A griddle's steam chamber is a welded pan of 5 mm stainless plate under a lid, and this part closes the pan's low front end. Between its side walls the pan is 882 mm wide, with inside bends of 6.5 mm radius down to the floor. Stays tie the lid to the floor, and their first row stands 50 mm behind the pan's front edge. The part's outer face is flush with the pan's front edge; in that plane the lid's underside passes 20.6 mm above the pan's floor, on a bend of 11.5 mm outside radius that rises inward. Steam works at 16 bar and 204 °C, and relief comes at 28 bar and 231 °C. Once the lid is on, only the outside can be reached. We build 1,200 chambers a year.

This is a strip that must hold 28 bar and be weldable from one side. I cut it by laser from the pan's own material, 5 mm 304, so that both expand alike and the seams join equal thicknesses. Taken as simply supported over its height of 20.5 mm, it bears 0.75 x 2.8 x 20.5² / 5² = 35 MPa in bending. It also holds the lid down over half of the 50 mm to the first stays, which adds 2.8 x 25 / 5 = 14 MPa. Together that is 49 MPa, far below the 123 MPa allowed hot.

It is 881.4 mm long, which leaves 0.3 mm at each end to drop it in, and its lower corners have the pan's 6.5 mm radius. A 4 mm bevel on the outer face runs along the bottom edge, on round both lower corners and up both ends, so that the weld reaches through to a 1 mm root. Square ends would meet the pan's side walls 5 mm thick, and a weld from outside wouldn't reach through there. The strip is welded into the pan, and its bevel filled flush right up to the top edge, before the lid goes on: the lid's bend rises inward, and above an unfilled bevel it would leave a hole at each top corner. The top edge stays square, because the lid's bend curves away in front of it and makes a groove by itself. After welding, the strip is passivated with the chamber.

The part in FreeCAD (millimetres):

```python
"""Chamber front."""

import FreeCAD as App
import Part
from FreeCAD import Vector

PLATE = 5
PLATE_R = 6.5
PLAY = 0.3
PAN_Z = 166
BW = 446
PAN_LIP = 191.5
BEVEL = 4  # for welding the bottom edge and both ends right through from outside; at the top the lid's bend makes the groove. Drawn unfilled


def chamber_end(top):
    """The outer face is at y = 0, and the top of the pan's floor at z = 171."""
    x, z = BW - PLATE - PLAY, PAN_Z + PLATE
    plate = Part.makeBox(2 * x, PLATE, top - z, Vector(-x, 0, z))
    corners = [
        e for e in plate.Edges
        if abs(e.CenterOfMass.y - PLATE / 2) < 0.001 and e.CenterOfMass.z < z + 0.001
    ]
    plate = plate.makeFillet(PLATE_R, corners)
    outer = [
        e for e in plate.Edges
        if e.CenterOfMass.y < 0.001 and e.CenterOfMass.z < top - 0.001
    ]
    return plate.makeChamfer(BEVEL, outer)


result = chamber_end(PAN_LIP)
Part.show(result)
```
